Four folding tools and three thin dividers share one pivot in a pocket tool's handle, and each must turn freely whatever the tightness of the fasteners outside. Their bores are 7 mm and together they stack 11.5 mm high between two steel plates. A 4.9 mm axle runs through the middle. The hardest-worked tool, 2 mm thick, presses sideways with 560 N. The pivot gets wet and is oiled by its owner. Annual quantity: 60,000.

If the plates could close on the stack, every tool would bind. A sleeve slightly longer than the stack prevents that: at 11.7 mm it leaves 0.2 mm of side play, shared by all the layers. Its length is the one dimension to hold closely.

I turn it from free-cutting brass C360, which runs well against hardened steel and does not rust. The outside is 6.85 mm, 0.15 mm under the tools' bores, and the bore is 5 mm for the axle. That leaves a wall of just over 0.9 mm, backed by the axle. Under the worst load the bearing pressure is 560/(2 × 6.85), about 41 MPa, which brass takes at this slow, occasional turning.

CAD program (OpenSCAD, mm):

```openscad
// Bush.

$fn = 96;

PLAY = 0.025;
AXLE_D = 5;
BUSH_D = 7;
BUSH_PLAY = 0.15;  // the tools turn on a bush that keeps the plates apart, so that nothing clamps them
TOOL_T = 2;
DRIVER_T = 4;
DIVIDER_T = 0.5;
LAYERS = [TOOL_T, DIVIDER_T, DRIVER_T, DIVIDER_T, TOOL_T, DIVIDER_T, TOOL_T];

function sum(v, i = 0) = i < len(v) ? v[i] + sum(v, i + 1) : 0;

ROOM = sum(LAYERS) + PLAY * (len(LAYERS) + 1);

module bush() {
    linear_extrude(height = ROOM, center = true)
        difference() {
            circle(d = BUSH_D - BUSH_PLAY);
            circle(d = AXLE_D);
        }
}

bush();
```
